A chimney liner, 150 mm outside, drops loosely into a round collar on top of a stove. Three small brackets round the front half of the collar are to keep it from lifting out. Design the bracket.

Datum: the flue's axis, at the upper face of the jacket's top sheet. The collar's outer radius is 80.5 mm and it ends 9 mm above the sheet. The sheet has a pilot hole for each bracket at radius 109 mm, for a 4.2 mm tapping screw with an 8 mm head, driven from above. The fitter puts a second screw sideways into the liner, above the collar. The liner's weight rests in the collar, so the bracket sees only light pulls. It gets hot beside the flue. Headroom over the sheet is 45 mm. With three on each stove, the year's need is 6,000; a stamping die pays from 5,000.

An angle with one hole in each leg ties the liner to the jacket. At 6,000 a year the blank is worth a compound die, which pierces and cuts it in one stroke. It is then bent on the press brake, tumbled and painted. The material is 1.5 mm DC01.

The upright leg stands at radius 81 mm, 0.5 mm clear of the collar. It is 19 mm high with its hole at 13 mm, so the screw's axis lies 4 mm above the collar's edge and the screw reaches the liner.

The foot is 38 mm long. Its hole is 28 mm from the upright's face, which meets the pilot hole at radius 109 and leaves a screwdriver room beside the upright. Both holes are 5.5 mm, so the bracket can shift a little to suit the liner. The width is 20 mm, and the free corners have a 2 mm radius, which suits the die and the fitter's hands.

CAD program (FreeCAD, mm):

```python
"""Liner bracket. x = 0 is the upright's face to the collar, 81 mm from the flue's axis, and x points away from the flue; z = 0 is the upper face of the jacket's top sheet."""

import FreeCAD as App
import Part
from FreeCAD import Vector

LIGHT = 1.5
CLEAR = {4: 4.5, 5: 5.5, 6: 6.6}
LINER_SIZE = (38, 20, 19)
LINER_CORNER = 2
LINER_HOLES = (28, 13)


def edge_at(shape, point):
    return min(shape.Edges, key=lambda e: e.CenterOfMass.distanceToPoint(point))


foot, width, high = LINER_SIZE
outline = [(0, high), (0, 0), (foot, 0), (foot, LIGHT), (LIGHT, LIGHT), (LIGHT, high), (0, high)]
profile = Part.makePolygon([Vector(x, -width / 2, z) for x, z in outline])
bracket = Part.Face(profile).extrude(Vector(0, width, 0))

# the bend, outside and inside
bracket = bracket.makeFillet(2 * LIGHT, [edge_at(bracket, Vector(0, 0, 0))])
bracket = bracket.makeFillet(LIGHT, [edge_at(bracket, Vector(LIGHT, 0, LIGHT))])

# the corners at both free ends: the only edges as long as the sheet is thick
corners = [e for e in bracket.Edges if abs(e.Length - LIGHT) < 1e-6]
bracket = bracket.makeFillet(LINER_CORNER, corners)

bracket = bracket.cut(Part.makeCylinder(CLEAR[5] / 2, 10, Vector(LINER_HOLES[0], 0, 0)))
bracket = bracket.cut(Part.makeCylinder(CLEAR[5] / 2, 10, Vector(0, 0, LINER_HOLES[1]), Vector(1, 0, 0)))

result = bracket
Part.show(result)
```
